This piece sits on top of a lift truck's hydraulic ram and holds the chain pulley's shaft.

Take the shaft's axis as datum. The ram's shoulder is 95 mm below it: 45 mm across, with a 25 mm spigot 27 mm long. The shaft is 30 mm in diameter, runs crosswise, and sticks out on both sides to carry other rollers, so it must neither turn nor slide. The pulley is 114 mm across and its bearing 34 mm wide. The chain passes over the pulley, and its two strands hang down 95 mm apart, inside to inside, in front and behind.

Each strand pulls 13 kN. The head must come off the ram for service, and screws can be reached from the fork side. Sixty a year.

Two strands put 26 kN on the shaft, straight down into the ram. A fork-shaped block carries that in compression. It is milled from C45 bar, 70 x 60 mm, since 60 a year do not pay for a forging die.

The slot is 34.4 mm wide, 0.2 mm a side for the bearing, and 66 mm deep below the axis, so the pulley clears its floor by 9 mm. That leaves cheeks of 17.8 mm. The shaft bears on each with 13,000 / (30 x 17.8) = 24 MPa.

The web under the slot is 29 mm thick, enough for the whole spigot. Taking the ram as a point support, it bends with 13 kN x 26 mm over 4,900 mm³, about 69 MPa.

At 60 mm front to back, the block stays 17.5 mm inside each chain strand. Two M8 set screws from the fork side hold spigot and shaft. The top is rounded to 25 mm.

The model, in CadQuery:

```python
"""Ram head."""

import cadquery as cq

SHAFT_D = 30
RAM_HEAD_W, RAM_HEAD_DROP, SHAFT_SCREW_X = 70, 95, 26
RAM_SLOT = [(-17.2, -66), (17.2, -66), (17.2, 50), (-17.2, 50)]

head = (
    cq.Workplane("XY", origin=(0, 0, -RAM_HEAD_DROP))
    .box(RAM_HEAD_W, 60, RAM_HEAD_DROP + 30, centered=(True, True, False))
    .faces(">Z")
    .edges("|X")
    .fillet(25)
)
shaft = cq.Workplane("YZ").circle(SHAFT_D / 2).extrude(RAM_HEAD_W / 2, both=True)

slot = (
    cq.Workplane("XZ")
    .polyline(RAM_SLOT)
    .close()
    .extrude(30, both=True)
    .faces("<Z")
    .edges("|Y")
    .fillet(10)
)

bore = (
    cq.Workplane("XY", origin=(0, 0, -RAM_HEAD_DROP))
    .circle(25 / 2)
    .extrude(RAM_HEAD_DROP - 55)
)

# set screws
screws = (
    cq.Workplane("XZ")
    .pushPoints([(0, 15 - RAM_HEAD_DROP), (SHAFT_SCREW_X, 0)])
    .circle(8 / 2)
    .extrude(-30)
)

result = head.cut(shaft).cut(slot).cut(bore).cut(screws)
```
